Needed: 200,000 small pinions a year, for the first reduction in a door lock's gear motor. It turns at up to 860 rpm, in grease, on a fixed 1.97 mm pin and stands on the pin's collar, 3.6 mm across, which is height zero. From 0 to 2.3 mm it drives a wheel of 40 teeth, module 0.5, 20 degrees, profile shift -0.5, 13 mm away, at 40:12; it is slid down into that wheel from above. From 2.7 to 5.0 mm a plastic worm wheel is pressed on it and must not slip. When the bolt hits its stop, it passes on 0.17 N m, 57 N at the teeth.

One set of teeth can do both jobs: the lower part meshes, and the upper part is the spline that drives the plastic wheel. The pinion is then a plain 12-tooth prism, 5 mm long, which suits powder pressing.

Sintered steel is strong enough unhardened, at an estimated 130 MPa in the roots. Leaving it soft allows the bore to be drilled and reamed to 2.0 mm, for 0.03 mm of play on the pin.

Twelve teeth are few, so the profile is shifted out by 0.5. This avoids undercut, thickens the roots, and leaves 1.6 mm of wall between them and the bore. The tips are blunted to 7.4 mm across. The lower end has a 0.3 mm chamfer on the teeth, to find the wheel's gaps, and a lead-in at the bore for the pin.

The part in CadQuery (millimetres):

```python
"""First pinion."""

from math import acos, atan2, cos, degrees, pi, radians, sin, tan
import cadquery as cq

LEAD_IN = 0.2  # chamfers of fits
PRESSURE_ANGLE, SHIFT, PINION_ADDENDUM = 20, 0.5, 0.9  # pinions are shifted out and their tips blunted, their wheels shifted in
BACKLASH, TOOTH_LEAD_IN = 0.05, 0.3  # taken off each tooth; on the pinions' ends that slide into mesh
MIDDLE_MODULE = 0.5
FIRST_PINION_TEETH = 12
PIN_D = 2
FIRST_PINION_L = 5


def polar(radius, angle, centre=(0, 0)):
    return centre[0] + radius * cos(radians(angle)), centre[1] + radius * sin(radians(angle))


def turned(profile, at=(0, 0)):
    """A solid of revolution about an upright axis, from points (radius, z)."""
    solid = cq.Workplane("XZ").polyline(profile).close().revolve(360, (0, 0, 0), (0, 1, 0))
    return solid.translate((at[0], at[1], 0))


def gear_outline(module, teeth, shift=0.0, helix=0.0, backlash=BACKLASH, addendum=1.0, dedendum=1.25, crown=0.0):
    """Involute teeth with rounded roots; one tooth points along +x. A crown rounds the tips outward."""
    pitch_r = module * teeth / 2 / cos(radians(helix))
    angle = atan2(tan(radians(PRESSURE_ANGLE)), cos(radians(helix)))
    base_r, tip_r, root_r = pitch_r * cos(angle), pitch_r + module * (addendum + shift), pitch_r - module * (dedendum - shift)
    thickness = (module * (pi / 2 + 2 * shift * tan(radians(PRESSURE_ANGLE))) - backlash) / cos(radians(helix))

    def half_tooth(radius):
        roll = acos(min(1, base_r / radius))
        return degrees(thickness / 2 / pitch_r + tan(angle) - angle - tan(roll) + roll)

    foot_r = root_r + 0.25 * module
    radii = [foot_r + (tip_r - foot_r) * share for share in (0, 0.125, 0.25, 0.5, 0.75, 1)]
    step = 360 / teeth
    outline = cq.Workplane("XY")
    for k in range(teeth):
        rising = [polar(r, k * step - half_tooth(r)) for r in radii]
        falling = [polar(r, k * step + half_tooth(r)) for r in reversed(radii)]
        outline = (
            outline.spline(rising)
            .threePointArc(polar(tip_r + crown, k * step), falling[0])
            .spline(falling)
            .threePointArc(polar(root_r, (k + 0.5) * step), polar(foot_r, (k + 1) * step - half_tooth(foot_r)))
        )
    return outline.close()


FIRST_PINION = gear_outline(MIDDLE_MODULE, FIRST_PINION_TEETH, SHIFT, addendum=PINION_ADDENDUM)


def pinion_radii(module, teeth):
    """At the root and at the tip."""
    return [module * (teeth / 2 + SHIFT + height) for height in (-1.25, PINION_ADDENDUM)]


def tooth_chamfer(module, teeth, end, inward):
    """The ring that is taken off a pinion's end; it leaves a flat for the punch."""
    root, tip = pinion_radii(module, teeth)
    floor = end + inward * TOOTH_LEAD_IN
    return turned([(root + TOOTH_LEAD_IN, end), (tip - LEAD_IN, floor), (tip + LEAD_IN, floor), (tip + LEAD_IN, end)])


hole = PIN_D

gear = (
    FIRST_PINION.extrude(FIRST_PINION_L)
    .cut(tooth_chamfer(MIDDLE_MODULE, FIRST_PINION_TEETH, 0, 1))
    .cut(turned([(0, 0), (PIN_D / 2 + LEAD_IN, 0), (PIN_D / 2, LEAD_IN), (0, LEAD_IN)]))
    .cut(cq.Workplane("XY").circle(hole / 2).extrude(FIRST_PINION_L))
)

result = gear
```
